- Takes the drive from a servo motor to the centre wheel of a robot's first joint.
- Wheel: 79 teeth, module 2, 20° pressure angle, 100 mm from the motor's axis. Its teeth lie 39 to 53 mm from the motor's face.
- Motor shaft: 22 mm diameter, its end 55 mm from the face, with a 6 mm key, an M6 thread in the end and a shoulder 7 mm from the face.
- Motor and pinion go in together through a 52 mm hole.
- Up to 3,000 rpm both ways, with frequent reversals, in grease. The motor can give 29 N m for a moment.
- Play at the teeth shows up at the robot's tool.
- 300 are needed a year.

A 100 mm centre distance at module 2 leaves 21 teeth beside the wheel's 79. The tip is 46 mm across, which passes the 52 mm hole. At the peak the teeth push with 29 / 0.021 ≈ 1,380 N, or about 150 MPa at the root over the wheel's 14 mm. They reverse all day, so I use 16MnCr5, hobbed and case-hardened.

The toothed part is 19 mm wide and overlaps the wheel by 2.5 mm on each side, so small errors in height don't matter. The hub behind it is 34 mm, less than the 37 mm root circle, so the hob runs out freely. The pinion is 48.5 mm long and ends 0.5 mm past the shaft, so that an end screw and washer clamp it against the shoulder. The keyway is broached right through. The bore is ground after hardening, to run true. Each tooth is thinned by only 0.1 mm for backlash.

The part in CadQuery (millimetres):

```python
"""J1 pinion. z = 0 is the hub's end, which seats on the shaft's shoulder 7 mm from the motor's face; the shaft points up."""

import math
import cadquery as cq

LEAD = 0.5  # lead-in chamfers
J1_MODULE, PINION_TEETH = 2, 21

# The 2 kW servo motor's pilot, shaft and key
PILOT_HIGH, SHAFT, SHAFT_LONG, KEY = 6, 22, 55, 6
KEYWAY = 2.8  # DIN 6885: depth in the hub


def polar(r, angle):
    return r * math.cos(math.radians(angle)), r * math.sin(math.radians(angle))


PROUD = 0.5  # a hub stands so far past its shaft's end, so that the end screw clamps it


def gear_outline(workplane, module, teeth, backlash):
    """Involute teeth of 20 degrees, the first on +X."""
    pitch, angle = module * teeth / 2, math.radians(20)
    base, root, tip = pitch * math.cos(angle), pitch - 1.25 * module, pitch + module
    involute = lambda a: math.tan(a) - a
    half = lambda r: math.degrees((math.pi * module / 2 - backlash) / (2 * pitch) + involute(angle) - involute(math.acos(min(base / r, 1))))
    radii = [max(base, root) + (tip - max(base, root)) * (k / 5) ** 1.5 for k in range(6)]
    outline = workplane.moveTo(*polar(root, -half(root)))
    for k in range(teeth):
        a, b = 360 * k / teeth, 360 * (k + 1) / teeth
        rising = [polar(r, a - half(r)) for r in radii]
        falling = [polar(r, a + half(r)) for r in reversed(radii)]
        if base > root:
            outline = outline.lineTo(*rising[0])
        outline = (
            outline.spline(rising[1:], includeCurrent=True)
            .threePointArc(polar(tip, a), falling[0])
            .spline(falling[1:], includeCurrent=True)
        )
        if base > root:
            outline = outline.lineTo(*polar(root, a + half(root)))
        outline = outline.threePointArc(polar(root, (a + b) / 2), polar(root, b - half(root)))
    return outline.close()


BACKLASH = 0.1
SHOULDER = PILOT_HIGH + 1  # where a hub seats on the motor's shaft
PINION_LONG, PINION_WIDE, PINION_HUB = SHAFT_LONG + PROUD - SHOULDER, 19, 34

teeth = gear_outline(
    cq.Workplane("XY", origin=(0, 0, PINION_LONG - PINION_WIDE)), J1_MODULE, PINION_TEETH, BACKLASH
).extrude(PINION_WIDE)

keyway = (
    cq.Workplane("XY", origin=(0, 0, -1))
    .box(SHAFT / 2 + KEYWAY, KEY, PINION_LONG + 2, centered=(False, True, False))
)

pinion = (
    cq.Workplane("XY")
    .circle(PINION_HUB / 2)
    .extrude(PINION_LONG - PINION_WIDE)
    .union(teeth)
    .faces("<Z").workplane(origin=(0, 0, 0))
    .hole(SHAFT)
    .faces("<Z").edges().chamfer(LEAD)
    .cut(keyway)
)

result = pinion
```
